A drone's wheel sits on the end of a fixed phenolic tube, 10 mm outside and 8 mm inside, whose inner end already rests in a stop. Please design the outer support, which has to grip the tube so that it neither slides out nor turns, yet release it for repair.

- The tube's axis lies 10 mm above a flat frame plate, 3 mm thick.
- On one line across the axis, the plate has 3.2 mm holes 8.5 mm to each side and a 2.05 mm locating hole 4.5 mm to one side.
- Screws can only be reached from under the plate.
- A hard landing pushes the tube up with 87 N here; a knock on the wheel may pull it outward with 20 N.

Students will tighten it without a torque wrench, so the tube must survive a heavy hand. We need 20 a year, for dry rooms.

A heavy hand on the screw is the main danger, so the squeeze has to limit itself. The bore is reamed to 10.03 mm and slit on one side by only 0.4 mm. Once the slit shuts, the screw can close it no further. After the play is taken up, at most 0.3 mm of a 31.4 mm circumference is left, so the tube is squeezed by no more than 1 %. In phenolic that is about 70 MPa, still to be tested.

The same stop also limits the grip. Closing 0.4 mm of slit takes only 0.13 mm off the bore's diameter, so a tube under 9.90 mm stays loose however hard the screw is turned, and rolled phenolic tube can stray that far. Measure each tube and fit only those from 9.97 to 10.00 mm, which leave at least 0.2 mm of the slit for the squeeze.

The ring around the bore is about 2.5 mm thick and has to bend as the slit closes. I estimate 350 MPa there, still to be tested. That is beyond 6061, so the piece is milled from 7075.

On the slit side, an ear rises square to 7.5 mm above the axis. The long M3 screw passes freely through the lower half and threads into the ear, so from below it both closes the slit and holds the foot down. The other M3 thread, 8 mm deep, never crosses the slit. A pressed 2 mm dowel locates the 24 x 6 mm foot. The slit is sawn last, so nothing springs under reamer or tap.

The model, in CadQuery:

```python
"""Shaft clamp. Its bore lies along z and its foot toward -y. A dowel and the short screw hold it on the frame; the long screw draws the slit shut."""

import math
import cadquery as cq

M3 = 3
M3_CLEAR = 3.2
LEAD_IN = 0.3
DOWEL_PRESS = 1.98
DOWEL_DEPTH = 3.5
SHAFT_D = 10
CLAMP_W = 24
CLAMP_T = 6
CLAMP_SCREWS = 17
DOWEL_X = 4.5
CLAMP_TOP, CLAMP_FOOT, CLAMP_FILLET = 7.5, 6, 1.5
CLAMP_SLIT = 0.4  # it shuts once the shaft is gripped, so that the screw's full 0.9 N m leaves 350 MPa in the ring
FOOT_THREAD = 8
CLAMP_BORE = SHAFT_D + 0.03  # the shaft slides in while the screw is slack
FRAME_TOP = -10


def polar(r, angle):
    return r * math.cos(math.radians(angle)), r * math.sin(math.radians(angle))


def mount_body():
    """A foot on the frame, and a flank that slopes up to a round top over the shaft; the +x side is square."""
    foot, shoulder = CLAMP_W / 2, FRAME_TOP + CLAMP_FOOT
    turn = math.degrees(math.acos(CLAMP_TOP / math.hypot(foot, shoulder)) + math.atan2(shoulder, foot))
    x, y = polar(CLAMP_TOP, turn)
    corners = cq.selectors.NearestToPointSelector((-foot, shoulder, 0)) + cq.selectors.NearestToPointSelector((foot, CLAMP_TOP, 0))
    return (
        cq.Workplane("XY")
        .moveTo(-x, y)
        .lineTo(-foot, shoulder)
        .lineTo(-foot, FRAME_TOP)
        .lineTo(foot, FRAME_TOP)
        .lineTo(foot, CLAMP_TOP)
        .lineTo(0, CLAMP_TOP)
        .threePointArc(polar(CLAMP_TOP, 135 - turn / 2), (-x, y))
        .close()
        .extrude(CLAMP_T / 2, both=True)
        .edges("|Z")
        .edges(corners)
        .fillet(CLAMP_FILLET)
    )


clamp = (
    mount_body()
    .faces(">Z")
    .workplane(origin=(0, 0, 0))
    .hole(CLAMP_BORE)
    .edges()
    .filter(lambda e: e.IsClosed())
    .chamfer(LEAD_IN)
    .cut(cq.Workplane("XY").box(CLAMP_W, CLAMP_SLIT, CLAMP_T).translate((CLAMP_W / 2, 0, 0)))
)

result = (
    clamp.copyWorkplane(cq.Workplane("XZ", origin=(0, FRAME_TOP, 0)))
    .pushPoints([(CLAMP_SCREWS / 2, 0)])
    .hole(M3)
    .pushPoints([(CLAMP_SCREWS / 2, 0)])
    .hole(M3_CLEAR, -FRAME_TOP)
    .pushPoints([(-CLAMP_SCREWS / 2, 0)])
    .hole(M3 - 0.5)
    .pushPoints([(-CLAMP_SCREWS / 2, 0)])
    .hole(M3, FOOT_THREAD)
    .pushPoints([(DOWEL_X, 0)])
    .hole(DOWEL_PRESS, DOWEL_DEPTH)
)
```
